We want as much lift as possible from the space under the stern of an underwater vehicle's cover. x is forward from the vertical thruster's axis, y to port, z up from the floor.

- Below: two foam blocks end at z = 395; an electronics box between them reaches 388.
- Above: the cover's inside narrows from x = -451, y = ±275 at z = 391 to x = -408, y = ±226 at about z = 460.
- In front: a bulkhead at x = -160. An 11 mm tether runs along it at x = -187, from the starboard side to the middle. To port, from y = 126 to 240, another foam block overhangs the bulkhead back to x = -161, from z = 405 up.
- Four M6 studs at x = -385 and -275, y = ±210. Nuts with flanges up to 40 mm across bear at z = 418.

It must withstand 3 MPa of sea pressure and lift off for access to the box. 40 a year.

The cover is wider low down, so one straight-sided block would waste the space there. I make two steps: a main block 61 mm high, from z = 395 to 456, and a skirt 14 mm wider at the stern and both sides, 40 mm high. The top edge is rounded 12 mm to follow the cover.

The foam is closed-cell PVC of 250 kg/m³, rated for this depth, routed from a slab. About 7.2 litres give 7.2 x (1.025 - 0.25) = 5.6 kg of lift in the sea.

To port the front edge stands at x = -163, 3 mm from the bulkhead and 2 mm from the foam that overhangs it. From the starboard side to just past the middle it steps back to -203, which leaves a channel for the tether.

Four 10 mm holes drop over the studs. Above them, 54 mm seats go down to z = 418, with room for the flanges and a socket. The 23 mm of foam left under each holds the block against its own lift, and nothing is glued, so it comes off by hand.

The model, in build123d:

```python
"""Crown foam."""

from math import radians, sin, tan
from typing import NamedTuple
from build123d import *

Z = Vector(0, 0, 1)
SIDES = (1, -1)  # port, starboard
POSTS = {"Front post": (366, 171), "Rear post": (-385, 210)}
BEACON_AT = (-124, -180)
BEACON_D = 50
FOAM_EDGE = 12
FOAM_WELL = 108
STERN_FOAM_TOP = 395
CROWN_FOAM_TOP = 456
SIDE_FOAM_TOP = 468
FOAM_SKIRT, SKIRT_HIGH = 14, 40  # low down, where the cover is wider, the upper blocks are too
CROWN_FOAM = {grow: [(-423 - grow, -245 - grow, 24 + grow), (-203, -245 - grow, 14), (-203, 14, 11), (-163, 14, 14), (-163, 245 + grow, 14), (-423 - grow, 245 + grow, 24 + grow)] for grow in (0, FOAM_SKIRT)}  # the tether passes to starboard
FOAM_STUDS, FOAM_SEAT_D = {"Front post": (-62, 205), "Rear post": (-275, 210)}, 54  # beside each post's stud, a like one with a nut
POINT = tan(radians(31))  # height of a 118 degree drill's point over its radius


class Bore(NamedTuple):
    """A hole from the point at, along way. Tapped holes have a pitch; a blind one ends in the drill's point."""
    at: Vector
    way: Vector
    d: float
    depth: float
    pitch: float = 0
    blind: bool = False
    sink: float = 0
    seat: tuple = ()  # counterbore or spot face: diameter, depth

    @property
    def drill(self):
        return round(self.d - self.pitch, 1) if self.pitch else self.d

    @property
    def drilled(self):
        return self.depth + 2 * self.pitch * self.blind

    @property
    def mouth(self):
        """Where a screw's head bears."""
        return Plane(self.at + self.way * (self.seat[1] if self.seat else 0), z_dir=-self.way).location


def plain(at, way, d, depth, **more):
    return Bore(Vector(at), Vector(way).normalized(), d, depth, **more)


def section(points):
    """The half section of a turned shape, from (radius, z) points."""
    return Plane.XZ * Face(Wire.make_polygon([(r, z, 0) for r, z in points]))


def cutters(holes):
    """The room that each hole takes."""
    for h in holes:
        r, top = h.d / 2, h.seat[1] if h.seat else 0
        points = [(0, -0.5)] + ([(h.seat[0] / 2, -0.5), (h.seat[0] / 2, top)] if h.seat else [(max(h.sink / 2, r), -0.5)])
        points += [(h.sink / 2, top), (r, top + h.sink / 2 - r)] if h.sink else [(r, top)] * bool(h.seat)
        if h.blind:
            points += [(r, h.depth)] + [(h.drill / 2, h.depth), (h.drill / 2, h.drilled)] * bool(h.pitch) + [(0, h.drilled + POINT * h.drill / 2)]
        else:
            points += [(r, h.depth + 0.5), (0, h.depth + 0.5)]
        yield Plane(h.at, z_dir=h.way).location * Solid.revolve(section(points), 360, Axis.Z)


def rounded(corners):
    """A flat outline through (x, y, radius) corners."""
    edges, ends = [], []
    for before, (x, y, r), after in zip(corners[-1:] + corners, corners, corners[1:] + corners[:1]):
        p = Vector(x, y)
        a, b = (Vector(*before[:2]) - p).normalized(), (Vector(*after[:2]) - p).normalized()
        half = radians(a.get_angle(b)) / 2
        ends.append((p + a * r / tan(half), p + b * r / tan(half)))
        if r:
            edges.append(Edge.make_three_point_arc(ends[-1][0], p + (a + b).normalized() * (r / sin(half) - r), ends[-1][1]))
    edges += [Edge.make_line(a[1], b[0]) for a, b in zip(ends, ends[1:] + ends[:1]) if (a[1] - b[0]).length > 1e-6]
    face = Face(Wire.combine(edges)[0])
    return face if face.normal_at().Z > 0 else -face


STUD_SPOTS = {name: [(x, s * y) for x, y in (POSTS[name], FOAM_STUDS[name]) for s in SIDES] for name in POSTS}  # under the posts, then under the nuts
POST_FOOT = {"Front post": 455, "Rear post": 418}  # the floors of the seats in the upper blocks


def foam_holes(spots, top, bottom, d=10):
    return [plain((x, y, top), -Z, d, top - bottom) for x, y in spots]


CROWN_FOAM_HOLES = foam_holes(STUD_SPOTS["Rear post"], POST_FOOT["Rear post"], STERN_FOAM_TOP)


def foam_seats(holes):
    with BuildSketch(Plane.XY.offset(holes[0].at.Z)) as plan:
        with Locations(*[(h.at.X, h.at.Y) for h in holes]):
            Circle(FOAM_SEAT_D / 2)
    return plan.sketch


outline = CROWN_FOAM[0]
bottom = STERN_FOAM_TOP
top = CROWN_FOAM_TOP
holes = CROWN_FOAM_HOLES
skirt = CROWN_FOAM[FOAM_SKIRT]

with BuildPart() as foam:
    with BuildSketch(Plane.XY.offset(bottom)):
        add(rounded(outline))
        for at, d in (((0, 0), 2 * FOAM_WELL), (BEACON_AT, BEACON_D + 4)) * (top == SIDE_FOAM_TOP):
            with Locations(at):
                Circle(d / 2, mode=Mode.SUBTRACT)
    extrude(amount=top - bottom)
    fillet(foam.faces().sort_by(Axis.Z)[-1].edges(), FOAM_EDGE)
    if skirt:
        extrude(Pos(Z=bottom) * rounded(skirt), SKIRT_HIGH)
    extrude(foam_seats(holes), top, mode=Mode.SUBTRACT)
    add(list(cutters(holes)), mode=Mode.SUBTRACT)

result = foam.part
```
